- Closes the battery compartment in the back of a toy robot for children from three. It must open only with a tool, and its screw must stay with it (EN 62115).
- Datum: middle of the robot; x sideways, y height above the floor, z forward from the body's side seam.
- Opening in the curved back: 59.8 mm at its widest, y 48.2 to 105.7, with a ledge 1.65 mm under the skin.
- Two slots through the ledge at the top of the opening, |x| 7.5 to 14.5 and y 101.4 to 110.2, let something hook under the shell, which is 1.6 mm thick there.
- M2 screw, 4 mm head, at x 0, y 52.4. The body offers a seat at z −19.5, at the bottom of a 7.4 mm round pocket, with a nut behind it. A 4 mm retaining clip rides on the screw, in a recess in that seat 4.6 mm across and 0.55 mm deep.
- Three AA cells lie across, at y 65.1, 80.6 and 96.1. The largest reach z −24.35 and mustn't rattle out of place.
- 200,000 a year.

The back is curved and seen by the buyer, so the door follows the same surface: moulded white ABS, 1.4 mm thick on a ledge 1.65 mm down. A gap of about 0.4 mm all round lets it drop in.

Two tabs, 6 mm wide and 1.2 mm thick, hook under the shell at the top, so one screw at the bottom is enough. That screw passes through a 6.8 mm tube that stands on the body's seat at z −19.5, and tightening it doesn't bend the thin plate. The hole is 2.4 mm, with 1.6 mm of plastic under the head. The clip, larger than the hole, keeps the screw in the door and lifts the door as the screw is undone.

Two inner ribs at x ±13 run across all three cells and end at z −24.7. That leaves 0.35 mm over the largest cell. Outside, a raised yoke, a shield and two beads stand 0.5 to 1 mm high.

The model, in build123d:

```python
"""Battery door."""

import math
from bisect import bisect
from functools import cache
from itertools import accumulate
from build123d import *

DRAFT = 1.0
RIB_DRAFT = 0.5
WALL = 1.6
STEP = 0.5
FAR = 45  # beyond the skin of any half shell
FRONT, REAR, OUTER, INNER = 1, -1, 1, -1
CLEAR_D = 2.4
WELL_D = 4.7
WELL_FLOOR = 1.6
DOOR = [(5.8, 48.6, 2), (6.5, 53.5, 1), (22.5, 53.5, 3), (28.7, 57.2, 1.5), (29.5, 64, 30), (29.5, 95, 60), (28.4, 105.3, 1.5)]
DOOR_T = 1.4
DOOR_RIB_X, DOOR_RIB_Y = 13, (61, 100)  # ribs that hold the cells down
DOOR_YOKE, DOOR_SHIELD = [(17, 89.5, 0.6), (22.3, 104, 0.6)], [(7.8, 69.5, 1), (10.5, 72.5, 1), (10.5, 89.9, 0.6)]
DOOR_BEAD_L, DOOR_BEAD_W, DOOR_BEAD_YS = 57.6, 1.2, (77.8, 82)
DOOR_TAB_X, DOOR_TAB_TOP, DOOR_TAB_T = (8, 14), 107.2, 1.2
DOOR_SCREW = (0, 52.4)
DOOR_SEAT_Z = -19.5
DOOR_TUBE_D = 6.8
CELL_Z = -17
CHANNEL_W = 14.6
WRIST_Y = -29.5
SOLE_Y = 1
HEAD_ROWS = [(0, -39.5, 40.3, 36, 37, 1), (20, -37.6, 38.4, 35, 35, 1), (35, -33.2, 33.6, 31.3, 30.2, 0.9), (43, -28.2, 28.6, 26.7, 25.6, 0.6), (48, -23.3, 23.3, 22.8, 22.8, 0.1)]
FORMS = {
    "head": dict(along="X", shut=True, full={FRONT: (2.7, 2.5, 2.2, 2.2), REAR: (2.5, 2.4, 2.5, 2.4)},
                 rows=[(-x, *rest) for x, *rest in HEAD_ROWS[:0:-1]] + HEAD_ROWS),
    "torso": dict(along="Y", shut=True, full={FRONT: (3.0, 2.8) * 2, REAR: (4.3, 1.8) * 2},
                  rows=[(42, -7, 7, 6, 7, 0.3), (44, -17, 17, 14.5, 16.5, 0.5), (48.5, -26, 26, 23, 24.3, 0.7), (57, -33.5, 33.5, 29.9, 30.8, 0.95), (68, -38, 38, 32.2, 34.2, 1),
                        (80, -39.5, 39.5, 32.6, 34.9, 1), (94, -38.2, 38.2, 31.8, 32.6, 1), (105, -35, 35, 29, 28.6, 1), (111, -32, 32, 25.3, 25, 1), (113.5, -29, 29, 22.3, 22.3, 1)]),
    "arm": dict(along="Y", shut=True, full={FRONT: (2.7, 2.7) * 2, REAR: (2.7, 2.7) * 2},
                rows=[(WRIST_Y, 5.5, 26.6, 10, 10, 1), (-25.5, 3.8, 27.8, 11.1, 11.1, 1), (-19.5, 2.7, 28.1, 11.6, 11.6, 1), (-13.5, 2.5, 26.8, 11.2, 11.2, 0.8),
                      (-9, 2.4, 23.6, 10.2, 10.2, 0.5), (-5, 2.3, 20.4, 9.2, 9.2, 0.2), (1, 2.2, 17.4, 7.8, 7.8, 0), (6.5, 3.5, 11, 4.6, 4.6, 0)]),
    "shoe": dict(along="Y", shut=True, full={OUTER: (5, 2.4, 5.5, 2.6), INNER: (5, 2.4, 5.5, 2.6)},
                 rows=[(SOLE_Y, -40, 39, 18.8, 18.8, 1), (13, -39.5, 38.5, 18.3, 18.3, 1), (19.5, -35.5, 36.8, 17.3, 17.3, 0.9), (26, -27, 29.5, 14.2, 14.2, 0.7), (29.5, -19.5, 21, 9, 9, 0.5)]),
    "leg": dict(along="Y", shut=False, full={OUTER: (3.4, 2.6, 3.6, 2.35), INNER: (3.4, 2.6) * 2},
                rows=[(4, -34, 38, 21.2, 21.2, 1), (18, -31.5, 35.5, 20.8, 20.8, 1), (32, -25, 29, 18, 17.8, 1), (42, -20, 22.5, 13.5, 12.8, 1), (54, -14, 15, 8, 6.5, 1)]),
}


def slope(degrees):
    return math.tan(math.radians(degrees))


def polar(radius, degrees, at=(0, 0)):
    return at[0] + radius * math.cos(math.radians(degrees)), at[1] + radius * math.sin(math.radians(degrees))


def box(x0, x1, y0, y1, r=0):
    return [(x0, y0, r), (x1, y0, r), (x1, y1, r), (x0, y1, r)]


def pad(at, w, h, r=0):
    return box(at[0] - w / 2, at[0] + w / 2, at[1] - h / 2, at[1] + h / 2, r)


def flipped(corners):
    return [(-x, *rest) for x, *rest in corners]


def whole(half):
    """A symmetric outline from its half on +X."""
    return half + flipped(half)[::-1]


def contour(corners, grow=0.0, z=0.0):
    """An outline as a wire at the height z, moved outward by grow."""
    points = [Vector(c[0], c[1], z) for c in corners]
    sense = math.copysign(1, sum(a.cross(b).Z for a, b in zip(points, points[1:] + points[:1])))
    turns = []
    for k, point in enumerate(points):
        a, b = (point - points[k - 1]).normalized(), (points[(k + 1) % len(points)] - point).normalized()
        bend, inward = math.atan2(a.cross(b).Z, a.dot(b)), (b - a).normalized()
        convex = math.copysign(1, bend) * sense
        point -= inward * (convex * grow / math.cos(bend / 2))
        if radius := sum(corners[k][2:]):
            radius = max(radius + convex * grow, 0.2)
            reach = radius * math.tan(abs(bend) / 2)
            turns.append((point - a * reach, point + inward * (radius / math.cos(bend / 2) - radius), point + b * reach))
        else:
            turns.append((point,))
    edges = []
    for turn, following in zip(turns, turns[1:] + turns[:1]):
        if len(turn) > 1:
            edges.append(Edge.make_three_point_arc(*turn))
        edges.append(Edge.make_line(turn[-1], following[0]))
    return Wire(edges)


def prism(corners, z0, z1, draft=RIB_DRAFT, grow=0.0):
    """An outline drawn from z0 to z1. It narrows by the draft, or widens if that is negative."""
    if not draft:
        return Solid.extrude(Face(contour(corners, grow, z0)), (0, 0, z1 - z0))
    return Solid.make_loft([contour(corners, grow, z0), contour(corners, grow - abs(z1 - z0) * slope(draft), z1)], ruled=True)


def pin(at, d, z0, z1, draft=RIB_DRAFT):
    """A round pin of the diameter d at z0, drafted like a prism."""
    plane, length = Plane((*at, z0), x_dir=(0.6, 0.8, 0), z_dir=(0, 0, z1 - z0)), abs(z1 - z0)
    return Solid.make_cone(d / 2, d / 2 - length * slope(draft), length, plane) if draft else Solid.make_cylinder(d / 2, length, plane)


def between(rows, k, t):
    """The row at the share t of the way from row k to the next, on curves that pass through all rows and never overshoot."""
    steps = [math.hypot(b[0] - a[0], max(abs(v - u) for u, v in zip(a[1:5], b[1:5]))) for a, b in zip(rows, rows[1:])]
    rates = [[(v - u) / h for u, v in zip(a, b)] for a, b, h in zip(rows, rows[1:], steps)]
    slopes = [rates[0], *([2 * p * q / (p + q) if p * q > 0 else 0 for p, q in zip(a, b)] for a, b in zip(rates, rates[1:])), rates[-1]]
    return [(1 + 2 * t) * (1 - t) ** 2 * a + t * (1 - t) ** 2 * steps[k] * p + t * t * (3 - 2 * t) * b + t * t * (t - 1) * steps[k] * q
            for a, b, p, q in zip(rows[k], rows[k + 1], slopes[k], slopes[k + 1])]


def blend(rows, keys, key):
    """The row at a key, on the straight line between its neighbours."""
    k = min(max(bisect(keys, key) - 1, 0), len(rows) - 2)
    return [u + (v - u) * (key - keys[k]) / (keys[k + 1] - keys[k]) for u, v in zip(rows[k], rows[k + 1])]


@cache
def fine_rows(name, inset):
    """Close rows of a form, drawn in by inset square to its skin, and their places."""
    given = FORMS[name]["rows"]
    rows = [between(given, k, i / 16) for k in range(len(given) - 1) for i in range(16)] + [given[-1]]
    places, pick = [row[0] for row in rows], min if inset > 0 else max
    end = inset if FORMS[name]["shut"] else -inset
    moved = [t + end * (1 - 2 * (t - places[0]) / (places[-1] - places[0])) for t in places]

    def drawn_in(t):
        ball = [(blend(rows, places, t + along), across) for across, along in (polar(inset, a) for a in range(-90, 91, 5))]
        return [t, *(way * pick(way * row[i] - across for row, across in ball) for i, way in ((1, -1), (2, 1), (3, 1), (4, 1))), blend(rows, places, t)[5]]

    return [drawn_in(t) for t in moved], moved


def section(name, side, inset, t):
    """A form at the place t: its middle, half width, depth, reach past the parting, tilt for draft, and powers."""
    rows, places = fine_rows(name, inset)
    _, low, high, *depths, share = blend(rows, places, t)
    tilt = slope(DRAFT) * (1 - 2 * (t - places[0]) / (places[-1] - places[0]))
    return (high + low) / 2, (high - low) / 2, depths[side > 0], 0.6 + 0.1 * inset, tilt, [2 + (n - 2) * share for n in FORMS[name]["full"][side]]


@cache
def skin(name, side, inset=0.0, count=15):
    """The smooth half body of a form on one side of its parting, drawn in by inset, with draft all round."""
    rows, _ = fine_rows(name, inset)
    run = [0, *accumulate(math.hypot(b[0] - a[0], max(abs(v - u) for u, v in zip(a[1:5], b[1:5]))) for a, b in zip(rows, rows[1:]))]
    vector = (lambda t, u, v: Vector(t, u, side * v)) if FORMS[name]["along"] == "X" else (lambda t, u, v: Vector(u, t, side * v))
    wires = []
    for t in (blend(rows, run, run[-1] * k / (count - 1))[0] for k in range(count)):
        middle, half, deep, past, tilt, powers = section(name, side, inset, t)
        curve = []
        for k in range(241):
            c, s = polar(-1, -180 * k / 240)
            p, q = powers[:2] if c < 0 else powers[2:]
            v = (deep + past) * (s if 0 < k < 240 else 0) ** (2 / q) - past
            curve.append((middle + (half - slope(DRAFT) * v) * math.copysign(abs(c) ** (2 / p), c), v))
        lengths = [0, *accumulate(map(math.dist, curve, curve[1:]))]
        points = [vector(t + tilt * v, u, v) for u, v in (blend(curve, lengths, lengths[-1] * k / 12) for k in range(13))]
        ways = [vector(tilt * way, slope(2 * DRAFT), way).normalized() * (lengths[-1] / 12) for way in (1, -1)]
        wires.append(Wire([Edge.make_spline(points, ways, parameters=list(range(13)), scale=False), Edge.make_line(points[-1], points[0])]))
    return Solid.make_loft(wires)


def depth(name, side, inset, x, y):
    """The Z of a form's skin over (x, y)."""
    t, u = (x, y) if FORMS[name]["along"] == "X" else (y, x)
    v = tilt = 0
    for _ in range(4):
        middle, half, deep, past, tilt, powers = section(name, side, inset, t - tilt * v)
        p, q = powers[:2] if u < middle else powers[2:]
        v = (deep + past) * max(1 - abs((u - middle) / (half - slope(DRAFT) * v)) ** p, 0) ** (1 / q) - past
    return side * v


def draped(name, side, inset, outline, least):
    """A flat outline laid on a form; past the form's edge it runs on at the height least."""
    edges = []
    for edge in outline.order_edges():
        count = math.ceil(edge.length / 3) + 1
        points = [edge @ (k / count) for k in range(count + 1)]
        heights = [side * math.hypot(max(side * depth(name, side, inset, p.X, p.Y), 0), least) for p in points]
        edges.append(Edge.make_spline([(p.X, p.Y, z) for p, z in zip(points, heights)], parameters=[k / count for k in range(count + 1)]))
    return Wire(edges)


def flanked(name, side, corners, low, high):
    """A prism for a step in a form from the inset low, outside the outline, to high, inside it. Its flank slopes there."""
    run = math.copysign(abs(high - low) / 2 + 0.45, low - high)
    inner, outer = max(low, high) + 0.55, min(low, high) - 0.35
    wires = [contour(corners, 1.4 * run, -3 * side), draped(name, side, inner, contour(corners, run), 2.5),
             draped(name, side, outer, contour(corners, -run), 3.5), contour(corners, -1.6 * run, side * FAR)]
    return Solid.make_loft(wires, ruled=True)


def raised(name, side, height, *tools):
    """Panels that stand on a form within the tools."""
    return skin(name, side, -height) & Part(list(tools))


def door_tab(x0, x1):
    """A tab that leaves the back of the door and hooks under the shell above it."""
    top, x = DOOR[-1][1], max(abs(x0), abs(x1))
    under = lambda y, inset: -depth("torso", REAR, inset, x, y)
    side = [(under(top - 3.5, 0.7), top - 3.5), (under(top - 0.3, 0.7), top - 0.3), (under(top, 1.2), top + 0.02), (under(top, WALL + 0.25), top + 0.06),
            (under(DOOR_TAB_TOP, WALL + 0.25), DOOR_TAB_TOP), (under(DOOR_TAB_TOP, WALL + 0.25) - DOOR_TAB_T, DOOR_TAB_TOP), (under(top - 3.4, WALL + DOOR_TAB_T), top - 3.4)]
    return Rot(0, 90, 0) * prism(side, x0, x1, 0)


beads = [prism(pad((0, y), DOOR_BEAD_L, DOOR_BEAD_W, 0.4), -20, -FAR) for y in DOOR_BEAD_YS]
ribs = [prism(box(x - 0.5, x + 0.5, *DOOR_RIB_Y), CELL_Z - CHANNEL_W / 2 - 0.4, -FAR, -RIB_DRAFT) for x in (DOOR_RIB_X, -DOOR_RIB_X)]
with BuildPart() as door:
    add(raised("torso", REAR, 0, prism(whole(DOOR), DOOR_SEAT_Z + 2.2, -FAR, 0)))
    add(raised("torso", REAR, STEP, flanked("torso", REAR, whole(DOOR_YOKE), 0, -STEP), *beads))
    add(raised("torso", REAR, 2 * STEP, flanked("torso", REAR, whole(DOOR_SHIELD), 0, -2 * STEP)))
    add(skin("torso", REAR, DOOR_T) - [pin(DOOR_SCREW, DOOR_TUBE_D, DOOR_SEAT_Z, -FAR, -DRAFT), *ribs], mode=Mode.SUBTRACT)
    add([door_tab(*DOOR_TAB_X), door_tab(-DOOR_TAB_X[1], -DOOR_TAB_X[0])])
    add([pin(DOOR_SCREW, WELL_D - 0.2, DOOR_SEAT_Z - WELL_FLOOR, -FAR, -DRAFT), pin(DOOR_SCREW, CLEAR_D, -12, -FAR, 0)], mode=Mode.SUBTRACT)

result = door.part
```
